A sliding foot of a walking toy needs wheels that roll one way and lock the other.

- Datum: the axle's rear position, 6 mm above the floor.
- Axle: steel, 2 mm across and 20 long. It turns with the wheel in slots of the sole and can float 1.3 forward.
- Locking edge: part of the sole, 4.87 ahead and 4.0 below the datum. The wheel must clear it while rolling, and catch on it once the axle has moved forward.
- The window in the sole is 9 wide. Above it, walls stand 4.8 to each side of the wheel's middle.
- Each step is about 23 mm, and the roll before locking is lost from it.
- Load: up to 4.4 N on one wheel, on smooth floors with dust and hair.
- 400,000 a year.

The axle's height makes the wheel 12 across. The edge is then √(4.87² + 4.0²) = 6.3 from the axle, so a rolling wheel clears it by 0.3. Moved 1.3 forward, the edge would be only 5.4 away, and it drops between ribs 0.6 deep.

I use 24 ribs. Their pitch is 37.7 / 24 = 1.6 mm, the most the wheel can roll before one catches. Twelve would lose up to 3.1 of a 23 mm step.

Acetal suits the sharp little ribs and slides on the walls. It grips a polished floor less well than rubber would; I accept that for a one-piece wheel.

The tread is 8 wide. The hub stands 0.6 proud on each side, so only its small face rubs on the walls. Recesses leave a 2 mm web and a thin rim, which cool evenly in the mould. The bore is 1.94 and presses on to the axle.

The part in build123d (millimetres):

```python
"""Wheel."""

import math
from build123d import *

PRESS_D = 1.92
WHEEL_D = 12
WHEEL_WIDTH = 8
WHEEL_RIBS = 24


def spot(axis, u, w, h):
    return Vector({"x": (h, u, w), "y": (u, h, w), "z": (u, w, h)}[axis])


def inset(outline, by):
    """The outline with each side moved in."""
    corners = [Vector(*p) for p in outline]
    turn = math.copysign(1, sum(a.cross(b).Z for a, b in zip(corners, corners[1:] + corners[:1])))
    normals = [Vector(0, 0, turn).cross(b - a).normalized() for a, b in zip(corners, corners[1:] + corners[:1])]
    moved = [p + (m + n) * (by / (1 + m.dot(n))) for p, m, n in zip(corners, normals[-1:] + normals, normals)]
    return [(p.X, p.Y) for p in moved]


def facets(axis, *levels):
    """A faceted block through (outline, height) levels."""
    return Solid.make_loft([Wire.make_polygon([spot(axis, u, w, h) for u, w in outline]) for outline, h in levels], ruled=True)


def prism(axis, outline, root, tip, draft=0.0):
    """An extrusion that has the outline at its tip and widens by the draft toward its root."""
    if draft:
        return facets(axis, (inset(outline, -abs(tip - root) * math.tan(math.radians(draft))), root), (outline, tip))
    return Solid.extrude(Face(Wire.make_polygon([spot(axis, u, w, root) for u, w in outline])), spot(axis, 0, 0, tip - root))


def pin(axis, at, d, root, tip, draft=0.0):
    """A round boss or core pin of diameter d at its tip."""
    length = abs(tip - root)
    plane = Plane(spot(axis, *at, root), x_dir=spot(axis, 1, 0, 0), z_dir=spot(axis, 0, 0, tip - root))
    return Solid.make_cone(d / 2 + length * math.tan(math.radians(draft)), d / 2, length, plane) if draft else Solid.make_cylinder(d / 2, length, plane)


radius, pitch = WHEEL_D / 2, 2 * math.pi / WHEEL_RIBS
teeth = [(r * math.sin(a), -r * math.cos(a)) for k in range(WHEEL_RIBS)
         for a, r in (((k - 0.15) * pitch, radius), ((k + 0.15) * pitch, radius), ((k + 0.4) * pitch, radius - 0.6), ((k + 0.6) * pitch, radius - 0.6))]
with BuildPart() as wheel:
    add(prism("x", teeth, -WHEEL_WIDTH / 2, WHEEL_WIDTH / 2))
    add([pin("x", (0, 0), 8, side * 5, side, 2) - pin("x", (0, 0), 4.4, side * 0.5, side * 5.5, 2) for side in (1, -1)], mode=Mode.SUBTRACT)
    add(pin("x", (0, 0), 4.2, -WHEEL_WIDTH / 2 - 0.6, WHEEL_WIDTH / 2 + 0.6))
    add(pin("x", (0, 0), PRESS_D + 0.02, -6, 6), mode=Mode.SUBTRACT)

result = wheel.part
```
